Two upright posts at the nose of a wheeled survey robot tie its low frame to its deck and carry the castor's outrigger. Heights are from the post's foot.

1. The post fills the 490 mm between a 20 mm wide bar below and another above.
2. Front face, M5 fixings: the jack's guide plate at 20, 80 and 137 mm; outrigger brackets at 167 and 223 mm; a brace strap at 465 mm. All need some adjustment in height.
3. One M5 bracket fixing 18 mm above the foot on the rear face, and one 18 mm below the top on the outer face.
4. The castor's bump load pulls forward with 310 N at 195 mm and pushes back with 310 N at 433 mm.
5. It stands in rain and road spray. Ten are needed a year.

Eight M5 fixings on three faces, most of them adjustable, settle the section: 20 x 20 mm profile in 6063-T6 with a 6 mm slot on every face. Slot nuts go where they are wanted, so the post needs no holes. A square tube would need each one drilled and threaded, and would fix the heights.

For strength I treat the ends as hinged. The two 310 N forces, 238 mm apart, give 310 x 238/490 = 151 N at each end. The bending is greatest at the outrigger: 151 x 195 = 29 N m. The section has about 7,300 mm⁴, or 730 mm³ at the face, so the stress is 40 MPa, well below this alloy's yield.

The post is a square-sawn 490 mm length, anodised.

The part in CadQuery (millimetres):

```python
"""Front post."""

import cadquery as cq

BAR, HALF = 20, 10
SLOT_W, SLOT_LIP, SLOT_ROOM, SLOT_DEPTH, BAR_CORE = 6, 2, 12, 6, 4.2
Z_LOW = 115
Z_DECK = 625
LENGTH = Z_DECK - Z_LOW - BAR


def bar_outline():
    mouth, room, lip, floor = SLOT_W / 2, SLOT_ROOM / 2, HALF - SLOT_LIP, HALF - SLOT_DEPTH
    side = [(HALF - 1, HALF), (mouth, HALF), (mouth, lip), (room, lip), (room, lip - 1), (mouth, floor)]
    side += [(-x, y) for x, y in reversed(side)]
    points = []
    for _ in range(4):
        points += side
        side = [(-y, x) for x, y in side]
    return points


result = (
    cq.Workplane("XY")
    .polyline(bar_outline())
    .close()
    .extrude(LENGTH)
    .faces(">Z")
    .workplane(origin=(0, 0, LENGTH))
    .hole(BAR_CORE)
)
```
